In the flooded nose of an underwater vehicle, the foremost block of foam must add at least 1.4 kg of lift at 300 m depth. It stands on a deck 38 mm below the hull's axis and may be 80 mm long. The shell round it narrows to an inner radius of 151 mm at the block's front face. Two M8 rods run lengthwise 118 mm either side of the axis and 10 mm above it. On the deck stand two girders, out to 98 mm each side and up to 5 mm below the axis, and midway a round sounder, 170 mm across, up to 20 mm above the axis. Its connector and leads reach 46 mm either side and 60 mm above. One per vehicle, ten a year.

What is left round the instruments decides the shape. I start from a disc of 145 mm radius, which keeps 6 mm from the narrowing shell, and cut it off flat at the deck.

Three stepped notches open from below: 204 wide up to 17 mm above the axis over the girders, 176 wide to 26 mm over the sounder, and a 96 mm tunnel to 62 mm for connector and leads. Their corners are rounded, so an ordinary cutter makes them.

About 2.2 litres remain. In closed-cell subsea foam of 300 kg/m³, good for 450 m, that lifts 2.2 x (1.025 - 0.3) = 1.6 kg. The block is milled from slab, since ten a year do not pay for a mould. Two 9 mm holes slide over the rods, which hold it without glue, so it comes out when instruments change.

CAD program (CadQuery, mm):

```python
"""Front buoyancy block."""

import cadquery as cq

BOTH = (1, -1)
CLEAR = {2.5: 2.9, 3: 3.4, 4: 4.5, 5: 5.5, 6: 6.6, 8: 9}  # ISO 273 medium
DECK_Z = -48
DECK_T = 10
FOAM_T = 80
FOAM_TUNNEL = (96, 62)
FOAM_ROD = (118, 10)
FOAM_NOTCHES, FRONT_FOAM_R = ((204, 17), (176, 26)), 145  # wide and high, over the girders and over the sounders

DECK_TOP = DECK_Z + DECK_T
FOAM_RODS = [(s * FOAM_ROD[0], FOAM_ROD[1]) for s in BOTH]


def foam_block(r):
    """Closed-cell subsea foam of 300 kg/m3, good for 450 m."""
    below = cq.Workplane("YZ").center(0, DECK_TOP - r / 2).rect(2 * r, r).extrude(FOAM_T)
    block = cq.Workplane("YZ").circle(r).extrude(FOAM_T).cut(below)
    for (wide, top), corner in ((FOAM_TUNNEL, 15), *[(notch, 9.5) for notch in FOAM_NOTCHES]):
        block = block.cut(
            cq.Workplane("YZ")
            .center(0, DECK_TOP)
            .rect(wide, 2 * (top - DECK_TOP))
            .extrude(FOAM_T)
            .edges("|X")
            .fillet(corner)
        )
    rods = cq.Workplane("YZ").pushPoints(FOAM_RODS).circle(CLEAR[8] / 2).extrude(FOAM_T)
    return block.cut(rods)


result = foam_block(FRONT_FOAM_R)
```
